This toothed wheel swings a robot's wrist. It sits on the end of a flanged shaft and turns it through two dowels.

Heights are measured from the flange's outer face:
- Flange: 19.5 mm diameter, 1.5 thick. A bearing's face lies at −1.5, in a 26.1 mm bore that ends at +3.
- Dowels: 2 mm, on a 12 mm circle at 0° and 180°, standing up to +5.
- Screws: four M2 × 20 on the same circle at 60°, 120°, 240° and 300°. They pass the shaft into threads that lie from −11 to −15.
- Belt: 3GT, 6 mm wide, from 4.5 to 10.5, driven by an 18-tooth pulley with flanges. The wrist turns at half the pulley's speed.
- Torque: up to 2.5 N m, either way.
- Room for wheel and belt: 18.8 mm radius.
- Yearly need: 5.

Half speed from 18 teeth means 36, with a tip diameter of 33.6 mm; the belt's back then runs at 18 mm radius, inside the room.

The dowels decide the material. Each carries 2.5 / 0.012 = 208 N on 2 × 5 mm, about 21 MPa, either way. Nylon would wear loose there, so I mill the wheel from 6061-T6, with pilot, holes and teeth in one set-up to keep them concentric.

The toothed rim is 7 mm wide for the 6 mm belt and has no flanges, since the pulley guides it. A 23 mm hub reaches down into the bearing's bore. Its lip passes 0.9 mm over the flange, with 0.1 mm of play all round, and ends 0.6 mm above the bearing.

An 18 mm recess in the outer face sinks the screw heads onto a 5.5 mm web. The screws then end at −14.5, just inside their threads.

The model, in CadQuery:

```python
"""Bend wheel. The origin lies on its axis, 31 mm below the flange's outer face."""

import math
import cadquery as cq


def polar(radius, angle):
    return (radius * math.cos(math.radians(angle)), radius * math.sin(math.radians(angle)))


belt_pitch, belt_large, belt_width, belt_edge = 3, 36, 6, 35.5
tooth_cord, tooth_groove, tooth_depth = 0.38, 0.92, 1.25  # round grooves for 3GT teeth of R0.85 x 1.14
stub_length = 9.5
stub_flange = (19.5, 1.5)
stub_at = 20
stub_spots, stub_dowels, stub_dowel_d = [polar(6, a) for a in (60, 120, 240, 300)], [polar(6, a) for a in (0, 180)], 2
bend_wheel_hub, bend_wheel_recess = (23, 0.9), 18
bend_wheel_steps = (stub_at + stub_length + stub_flange[1], belt_edge - 0.7, belt_edge + belt_width + 0.3)
screw_seat = stub_at + 16.5
screw_clearance = 2.4


def toothed(teeth, height):
    """The section of a timing pulley: round grooves that run into round tips."""
    radius, step = teeth * belt_pitch / (2 * math.pi) - tooth_cord, 360 / teeth
    middle, cosine = radius - tooth_depth + tooth_groove, math.cos(math.pi / teeth)
    tip = (middle**2 + radius**2 - 2 * middle * radius * cosine - tooth_groove**2) / (2 * (tooth_groove + radius - middle * cosine))

    def flank(angle, side):
        groove_at, tip_at = polar(middle, angle), polar(radius - tip, angle + side * step / 2)
        return tuple((g * tip + t * tooth_groove) / (tip + tooth_groove) for g, t in zip(groove_at, tip_at))

    section = cq.Workplane("XY", origin=(0, 0, height)).moveTo(*flank(0, -1))
    for angle in (k * step for k in range(teeth)):
        section = (
            section
            .threePointArc(polar(radius - tooth_depth, angle), flank(angle, 1))
            .threePointArc(polar(radius, angle + step / 2), flank(angle + step, -1))
        )
    return section.close()


def rod(d, start, end, spots=((0, 0),)):
    return cq.Workplane("XY", origin=(0, 0, start)).pushPoints(spots).circle(d / 2).extrude(end - start)


(back, start, end), (hub, lip) = bend_wheel_steps, bend_wheel_hub
wheel = (
    toothed(belt_large, start)
    .extrude(end - start)
    .union(rod(hub, back - lip, start))
    .cut(rod(stub_flange[0] + 0.2, back - lip, back))
    .cut(rod(bend_wheel_recess, screw_seat, end))
    .cut(rod(stub_dowel_d, back, end, stub_dowels))
    .cut(rod(screw_clearance, back - lip, screw_seat, stub_spots))
)

result = wheel
```
